- Lid over the electronics of a quadcopter that flies in dripping culverts; it lifts off for service.
- Datum: its seat on the body's floor; x forward from the rotors' centre.
- The floor spans x = -135 to 72 and is at most 73 mm wide.
- It is lowered between two rails, 84 mm apart, beside the body.
- Tallest content: a computer's heat sink, 44 mm high, within x = ±27 and y = ±21.
- M2 threads at (-50, ±22), 44 up, and at (49, ±32.5), level with the seat.
- At the rear a fixed connector panel, 29 wide and 35.5 high, has a 2 x 2 mm tongue on each side.
- A camera cable enters at the front, up to 13 mm above the seat, and stays plugged.
- Other leads cross the joint with the floor, within 4 mm of the seat: the four motors' at (±36, ±36), and the lamps' and a second camera's at the front, near y = ±10.
- It carries two 3 mm whip antennas.
- About 14 W of heat inside, besides what the speed controller loses.
- The rear rotors draw air out through openings along both sides of the floor, between x = -102 and -49.
- As light as practical. 150 a year.

Weight and heat lead here. The shell is sintered PA12 with a 1.5 mm wall, and rises in a rounded hump over the computer to 58 mm.

Seven louvres on each side open 50 x 1.8 mm apiece, 1,260 mm² in all. Each has a sloping hood, so drips run off outside. The hoods bring the width to 78 mm, which still passes the 84 mm between the rails. The hump is closed with its 1.5 mm wall. Slits in it would give more air over the boards, but drips from above would enter them and fall on the computer, which shares its 5 V supply with the flight controller, so a short there can bring the drone down. The louvres carry the air alone: 14 W warms 1.2 l/s by 10 K, and that passes their 1,260 mm² at under 1 m/s. The computer's temperature must be measured in hover, as the speed controller's heat comes on top.

Everything that stays wired is entered from below. The rear is open round the connector panel, with grooves that slide down over its tongues with 0.3 mm of play and help it resist the plug's pull. The front has a notch 15 mm wide, open at the bottom, so the cover lifts off past the camera's cable.

The two roof screws sit in wells, and the two front ones pass through lugs. The antennas are bonded into sleeves that thicken the thin roof round them.

CAD program (build123d, mm):

```python
"""Cover. z = 0 lies 4.5 mm above its seat on the body's floor, which is called the tray below."""

import math
from functools import cache
from build123d import *

CLEAR = {2: 2.4, 2.5: 2.9, 3: 3.4, 6: 6.4}  # clearance holes by thread
SINTER_PLAY = 0.4
RAIL_Y = 44.5
MOTOR_X = 80
MOTOR_Y = 87
MOTORS = [(MOTOR_X, MOTOR_Y), (-MOTOR_X, -MOTOR_Y), (MOTOR_X, -MOTOR_Y), (-MOTOR_X, MOTOR_Y)]
FRAME_TOP = -8.5
SKIN = 1.5  # wall of the drone's sintered pieces
COVER_REAR, COVER_HALF, COVER_FOOT, COVER_TOP = -135, 36.5, -4.5, 45
COVER_PLAN = [(COVER_REAR, 25, 8), (-119, 25, 9), (-112, 28, 9), (-68, 28, 12), (-42, COVER_HALF, 12), (35, COVER_HALF, 8), (42, 29, 8), (57, 29, 8)]
STEP_FRONT, STEP_HALF, STEP_TOP = 72, 20, 30
HUMP_X, HUMP_HALF, HUMP_TOP, HUMP_AXIS = -21, 57, 53.5, 20  # without vents, as drips would fall on the computer
LOUVRE_HALF, LOUVRE_FIRST, LOUVRE_PITCH, LOUVRES = 26, 3, 5, 7
ROOF_PAD, BEAD_Z, SIDE_BOSSES = ((-102, -79), (-6.5, 6.5), 3), (3.5, 7), [(-36, 35), (-36, -35)]
COVER_WELLS, WELL_FLOOR = [(-50, 22), (-50, -22)], 39.5
COVER_LUGS, LUG_TOP = [(49, 32.5), (49, -32.5)], 2
PANEL_HALF, PANEL_TOP, PANEL_TONGUE, PANEL_PLAY = 14.5, 31, (2, 4), 0.3  # the sockets' panel stands on the tray, and the cover slides down over it
WHIPS = [((-47, side * 8, 42), (-0.25, side * 0.5, 0.85)) for side in (1, -1)]
SOCKET_PILOT = 7.6
CUT = Mode.SUBTRACT
ON = (Align.CENTER, Align.CENTER, Align.MIN)
UP = (0, 0, 1)


def outline(corners):
    """A face through corners (x, y) or (x, y, radius)."""
    points, runs = [Vector(*c[:2]) for c in corners], []
    for k, (corner, here) in enumerate(zip(corners, points)):
        back, on = (points[k - 1] - here).normalized(), (points[(k + 1) % len(points)] - here).normalized()
        if len(corner) > 2:
            half = math.radians(back.get_angle(on)) / 2
            reach, crown = corner[2] / math.tan(half), corner[2] / math.sin(half) - corner[2]
            runs.append([here + back * reach, here + (back + on).normalized() * crown, here + on * reach])
        else:
            runs.append([here])
    edges = []
    for run, following in zip(runs, runs[1:] + runs[:1]):
        edges += [Edge.make_three_point_arc(*run)] if len(run) > 1 else []
        edges += [Edge.make_line(run[-1], following[0])] if (run[-1] - following[0]).length > 1e-6 else []
    face = Face(Wire(edges))
    return face if face.normal_at().Z > 0 else -face


def both_sides(corners):
    """The corners, then their mirror images across the first axis."""
    return [*corners, *((c[0], -c[1], *c[2:]) for c in reversed(corners) if c[1])]


def block(x, y, z, mode=Mode.ADD):
    with Locations((min(x), min(y), min(z))):
        Box(abs(x[1] - x[0]), abs(y[1] - y[0]), abs(z[1] - z[0]), align=Align.MIN, mode=mode)


def rod(d, start, way, length, mode=Mode.ADD):
    with Locations(Plane(start, z_dir=way)):
        Cylinder(d / 2, length, align=ON, mode=mode)


def posts(places, d, z0, z1, mode=Mode.ADD):
    with Locations([(x, y, z0) for x, y in places]):
        Cylinder(d / 2, z1 - z0, align=ON, mode=mode)


def upright(corners, z0, z1, mode=Mode.ADD):
    extrude(Plane.XY.offset(z0) * outline(corners), z1 - z0, dir=UP, mode=mode)


def oblong(x, y, radius):
    return [(x[0], y[0], radius), (x[1], y[0], radius), (x[1], y[1], radius), (x[0], y[1], radius)]


@cache
def cover_plan(inset):
    with BuildSketch() as plan:
        add(outline(both_sides(COVER_PLAN)))
        if inset:
            offset(amount=-inset)
    return plan.sketch


def step_plan(inset):
    return oblong((40, STEP_FRONT - inset), (inset - STEP_HALF, STEP_HALF - inset), 5 - inset)


def wire_notches():
    """Where the motor, lamp and camera leads pass the joint of tray and cover."""
    ways = [Plane((math.copysign(34, x), math.copysign(34, y), -4), z_dir=(x, y, 0)) for x, y in MOTORS]
    with Locations(*ways, *(Plane((STEP_FRONT - 2, y, -3.5), z_dir=(1, 0, 0)) for y in (-10, 10))):
        Cylinder(3, 14, mode=CUT)


def socket_panel(play, mode):
    """The panel of the pack's and the USB socket, with a tongue on each side that takes the plugs' pull into the cover."""
    half, z = PANEL_HALF + play, (FRAME_TOP, PANEL_TOP + play)
    block((COVER_REAR, COVER_REAR + SOCKET_PILOT), (-half, half), z, mode)
    block((COVER_REAR + PANEL_TONGUE[0] - play, COVER_REAR + PANEL_TONGUE[1] + play), (-half - 2, half + 2), z, mode)


def cover_form(inset):
    """The cover's outside, or with its wall as inset the room within."""
    foot, top = COVER_FOOT - bool(inset), COVER_TOP - inset
    with BuildPart() as hump:
        with BuildSketch(Plane.XZ):
            with BuildLine():
                crown = ThreePointArc((HUMP_X - HUMP_HALF, top - 0.3), (HUMP_X, HUMP_TOP - inset), (HUMP_X + HUMP_HALF, top - 0.3))
                Polyline(crown @ 1, (HUMP_X + HUMP_HALF, HUMP_AXIS), (HUMP_X - HUMP_HALF, HUMP_AXIS), crown @ 0)
            make_face()
        revolve(axis=Axis((0, 0, HUMP_AXIS), (1, 0, 0)))
        split(bisect_by=Plane.XY.offset(top - 2))
    with BuildPart() as step:
        upright(step_plan(inset), foot, STEP_TOP - inset)
        fillet(step.edges().group_by(Axis.Z)[-1], 3 - inset)
    with BuildPart() as form:
        extrude(Pos(0, 0, foot) * cover_plan(inset), top - foot, dir=UP)
        fillet(form.edges().group_by(Axis.Z)[-1], 6 - inset)
        add([hump.part, step.part])
    return form.part


@cache
def make_cover():
    outside, room, proud = cover_form(0), cover_form(SKIN), cover_plan(-0.6)
    with BuildPart() as bead:
        extrude(Pos(0, 0, BEAD_Z[0]) * proud, BEAD_Z[1] - BEAD_Z[0], dir=UP)
        block((SIDE_BOSSES[0][0], STEP_FRONT), (-RAIL_Y, RAIL_Y), BEAD_Z, CUT)
        block((COVER_REAR - 1, COVER_REAR), (-PANEL_HALF - PANEL_PLAY, PANEL_HALF + PANEL_PLAY), BEAD_Z, CUT)
    with BuildPart() as cover:
        add([outside, bead.part])
        posts(COVER_LUGS, 9, COVER_FOOT, LUG_TOP)
        posts(SIDE_BOSSES, 8, COVER_FOOT, BEAD_Z[1] + 0.5)
        add(room, mode=CUT)
        louvres = [(s, LOUVRE_FIRST + k * LOUVRE_PITCH) for s in (1, -1) for k in range(LOUVRES)]
        with BuildSketch(Plane.YZ):
            add([outline([(s * (COVER_HALF + y), z + dz) for y, dz in ((-0.5, 2), (2.5, 1), (2.5, 2), (-0.5, 4.8))]) for s, z in louvres])
        extrude(amount=LOUVRE_HALF, both=True)
        with BuildSketch(Plane.YZ), Locations([(s * (COVER_HALF - 1.4), z + 0.7) for s, z in louvres]):
            Rectangle(3, 1.8)
        extrude(amount=LOUVRE_HALF - 1, both=True, mode=CUT)
        posts(COVER_WELLS, 8, WELL_FLOOR, COVER_TOP - 1)
        posts(COVER_WELLS, 5.4, WELL_FLOOR + 2, HUMP_TOP, CUT)
        posts([*COVER_WELLS, *COVER_LUGS], CLEAR[2], COVER_FOOT, COVER_TOP, CUT)
        extrude(Plane.XY.offset(COVER_TOP) * outline(oblong(*ROOF_PAD[:2], 2)), ROOF_PAD[2], taper=15)
        block((COVER_REAR + 1, COVER_REAR + PANEL_TONGUE[1] + 2), (-PANEL_HALF - 4, PANEL_HALF + 4), (0, PANEL_TOP + 2))
        socket_panel(PANEL_PLAY, CUT)
        for start, way in WHIPS:
            rod(6.5, Vector(start) + Vector(way) * 2, way, 8.5)
            rod(3 + SINTER_PLAY, start, way, 14, CUT)
        block((STEP_FRONT - 3, STEP_FRONT), (-7.5, 7.5), (COVER_FOOT, 9), CUT)  # open below, so that the cover lifts off the camera's cable
        wire_notches()
    return cover.part


result = make_cover()
```
